- Needed: a cover for the underside of a drone's motor mount. It shields the clamp's screws from grit and knocks, and the arm may be laid down on it on the bench.
- Datum: motor axis x = 0, arm axis z = 0.
- The mount is a barrel of 20 mm radius along x. Clamp ears hang below it from x = -27 to 15, y = ±7, down to z = -29. Screw heads stand out to y = -11 at z = -24.3.
- Two M2.5 threads in the ears' undersides, at (-23, 4) and (11, -4).
- Load: about 1.3 kg of arm, and light knocks.
- Rain gets in round the barrel and must get out again.
- The mechanic removes it to reach the clamp.
- 800 a year.

A thin tub does this job, and 800 a year suit a simple mould with no slides. Glass-filled nylon takes the knocks.

The tub is 62 x 31 mm at its rim and tapers to a sole of 51 x 29.5 mm, so every wall has draft. Walls and floor are 1.6 mm; the end walls thicken to 2 mm at the floor. Inside there are about 2.4 mm beside the screw heads. The rim is at z = -15. The end walls are cut to the barrel with 0.3 mm of play and the side walls clear it by 0.45 mm, so the cover closes up to it without bearing on it.

Two bosses of 6 mm stand on the floor and meet the ears at z = -29. The screws clamp through them, and the weight of a resting arm goes straight into the ears.

The sole has a rim and a cross rib, 1 mm high, which stiffen it. The screws' heads stand 0.4 mm further out, so they touch the bench first. One 5 mm hole in the middle and four of 2.5 mm near the corners drain it, also when the sole is tilted.

CAD program (CadQuery, mm):

```python
"""Pod foot."""

import cadquery as cq

CLEAR = {2.5: 2.9, 3: 3.4, 4: 4.5, 5: 5.5}
MOUNT_X = (-38, 46)
MOUNT_R = 20
EAR_Z = -29
FOOT_X, FOOT_SOLE_X, FOOT_W, FOOT_Z, FOOT_WALL = (-37, 25), (-32, 19), 31, (-32, -15), 1.6
FOOT_SCREWS, FOOT_RIM, FOOT_DRAINS = [(-23, 4), (11, -4)], (1.2, 1), (42, 21)


def rounded(length, width, radius):
    return cq.Sketch().rect(length, width).vertices().fillet(radius)


def foot_body(wall=0.0):
    sections = [
        rounded(xs[1] - xs[0] - 2 * wall, width - 2 * wall, 3 - wall).moved(
            cq.Location((sum(xs) / 2, 0, z))
        )
        for xs, width, z in (
            (FOOT_SOLE_X, FOOT_W - 1.5, FOOT_Z[0] + wall),
            (FOOT_X, FOOT_W, FOOT_Z[1]),
        )
    ]
    return cq.Workplane("XY").placeSketch(*sections).loft(ruled=True)


def level(z, x=0):
    return cq.Workplane("XY", origin=(x, 0, z))


SOLE_MID = sum(FOOT_SOLE_X) / 2

# a rim round the sole, and a rib across it
sole = FOOT_SOLE_X[1] - FOOT_SOLE_X[0] - 0.4, FOOT_W - 1.9
rim = (
    level(FOOT_Z[0], SOLE_MID)
    .placeSketch(rounded(*sole, 2.8))
    .extrude(-FOOT_RIM[1], taper=5)
)
rim_inside = (
    level(FOOT_Z[0], SOLE_MID)
    .placeSketch(rounded(*[v - 2 * FOOT_RIM[0] for v in sole], 2.8 - FOOT_RIM[0]))
    .extrude(-FOOT_RIM[1], taper=-5)
)
rib = (
    level(FOOT_Z[0], SOLE_MID - 6)
    .rect(FOOT_RIM[0], sole[1] - FOOT_RIM[0])
    .extrude(-FOOT_RIM[1], taper=5)
)

bosses = (
    level(FOOT_Z[0] + 1)
    .pushPoints(FOOT_SCREWS)
    .circle(6 / 2)
    .extrude(EAR_Z - FOOT_Z[0] - 1)
)
lamp = (
    cq.Workplane("YZ", origin=(MOUNT_X[1], 0, 0))
    .circle((2 * MOUNT_R + 0.6) / 2)
    .extrude(-2 * MOUNT_X[1])
)
screw_holes = (
    level(EAR_Z)
    .pushPoints(FOOT_SCREWS)
    .circle(CLEAR[2.5] / 2)
    .extrude(FOOT_Z[0] - EAR_Z)
)
# drains
middle_drain = level(FOOT_Z[0], SOLE_MID).circle(5 / 2).extrude(FOOT_WALL)
corner_drains = (
    level(FOOT_Z[0], SOLE_MID)
    .rarray(*FOOT_DRAINS, 2, 2)
    .circle(1.25)
    .extrude(FOOT_WALL)
)

result = (
    foot_body()
    .cut(foot_body(FOOT_WALL))
    .union(rim.cut(rim_inside).union(rib))
    .union(bosses)
    .cut(lamp)
    .cut(screw_holes)
    .cut(middle_drain)
    .cut(corner_drains)
)
```
